- Where a robot's cables cross a turning joint, this part keeps them off the metal edge and carries the joint's seal.
- Seat: an aluminium bore, 110 mm across and 8 mm deep. The seat's mouth is the datum.
- Seal: a rubber V-ring for a 100 mm shaft. It backs against the mouth's plane and presses on a fixed flat land 9 mm outside it. The land's opening is at most 94 mm across.
- Cables: a 26 mm loom that twists and sways in the middle; leave it 60 mm of clear width.
- From 0 to 45 °C, some coolant mist, no load but the cables' rubbing.
- Two per robot, 800 a year.

Rubbing cables ask for something smooth and soft, so the guide is acetal, turned and parted off tube. One turned ring does both jobs.

The larger end is 110.1 mm across and 8 mm long, and presses into the seat with 0.1 mm of interference. The 100 mm end stands 6 mm out and carries the V-ring, which backs against the step between them. The bore is 64 mm, and both mouths flare to 72 so that no edge meets the loom.

Acetal shrinks more than aluminium, by about 110 × 87 × 10⁻⁶ = 0.01 mm per kelvin. The press fit is therefore gone some 10 K below the temperature at which it was fitted. The guide still can't leave: the V-ring pushes it inward, and the land is only 3 mm from its end while the seat is 8 mm deep. It might turn in its seat in a cold hall, which I accept.

CAD program (CadQuery, mm):

```python
"""Harness guide."""

import cadquery as cq

GUIDE_D, GUIDE_L, GUIDE_BORE, V_RING = 110, 8, 64, (100, 112, 9)        # the seat's diameter and depth, the guide's bore, and the V-ring as fitted: shaft, outside, width
GUIDE_R = GUIDE_D / 2 + 0.05
GUIDE = [(GUIDE_BORE / 2 + 4, -6), (V_RING[0] / 2 - 1, -6), (V_RING[0] / 2, -5), (V_RING[0] / 2, 0), (GUIDE_R, 0), (GUIDE_R, GUIDE_L - 1), (GUIDE_R - 0.6, GUIDE_L), (GUIDE_BORE / 2 + 4, GUIDE_L),
         (GUIDE_BORE / 2 + 1, GUIDE_L - 2), (GUIDE_BORE / 2, GUIDE_L - 5), (GUIDE_BORE / 2, -1), (GUIDE_BORE / 2 + 1, -4)]

result = cq.Workplane("XZ").polyline(GUIDE).close().revolve(360, (0, 0, 0), (0, 1, 0))
```
